- Touches a ring on a laser cable's plug and passes 7 mA at 12 V to a spring behind it.
- Radii are from the plug's axis; the part moves along a radius.
- Plug surface at 10 mm. A storage plug has 9.95 mm and a 25 degree tip that starts at 8.95 mm; the tip must lift the part as it slides in.
- Plastic holder: a 1.7 mm hole from 10.5 to 11.5 mm, then a 2.5 mm bore. The part must not drop through.
- Coil spring: 2.2 mm outside, 1.7 mm inside, 5.2 mm free, 0.92 N/mm. About 1 N is wanted on the plug.
- A metal cap closes the holder at 16.75 mm, with a guide hole 1.3 mm wide and 2 mm deep.
- Dry, clean air, up to 75 °C. 1,000 a year.

The part slides on a plug and carries a small current at about 1 N, so it needs a surface free of oxide. It is turned from stainless 303, tumbled, and gilded over nickel.

The 1.5 mm tip is a full hemisphere, so a plug's taper can lift it. With no plug the 2.3 mm collar rests on the holder's floor and the tip stands at 9.3 mm, far enough out for the storage plug's taper to get under it. A cable plug pushes it back by 0.7 mm.

Tip and collar are 2.8 mm long together. With the storage plug in, that leaves the spring 4 mm, and 1.2 mm × 0.92 N/mm = 1.1 N.

A 1.2 mm tail runs through the spring into the cap. It is 5.6 mm long, so 0.95 mm still guides the pin when it is fully out, and it doesn't reach the hole's bottom when pushed in.

The part in build123d (millimetres):

```python
"""Contact pin. z = 0 is the end of its tip, which touches the plug; z runs outward, away from the plug's axis."""

from build123d import *

PIN_TIP_D, PIN_TIP_L, PIN_COLLAR_D, PIN_COLLAR_T, PIN_TAIL_D, PIN_TAIL_L = 1.5, 2.2, 2.3, 0.6, 1.2, 5.6
UPWARD = (Align.CENTER, Align.CENTER, Align.MIN)


def step(d, z0, z1, mode=Mode.ADD):
    """A turned diameter between two planes."""
    with Locations((0, 0, min(z0, z1))):
        Cylinder(d / 2, abs(z1 - z0), align=UPWARD, mode=mode)


r, collar_end = PIN_TIP_D / 2, PIN_TIP_L + PIN_COLLAR_T
with BuildPart() as pin:
    with BuildSketch(Plane.XZ):
        with BuildLine():
            RadiusArc((0, 0), (r, r), -r)
            Polyline((r, r), (r, PIN_TIP_L), (0, PIN_TIP_L), (0, 0))
        make_face()
    revolve(axis=Axis.Z)
    step(PIN_COLLAR_D, PIN_TIP_L, collar_end)
    step(PIN_TAIL_D, collar_end, collar_end + PIN_TAIL_L)

result = pin.part
```
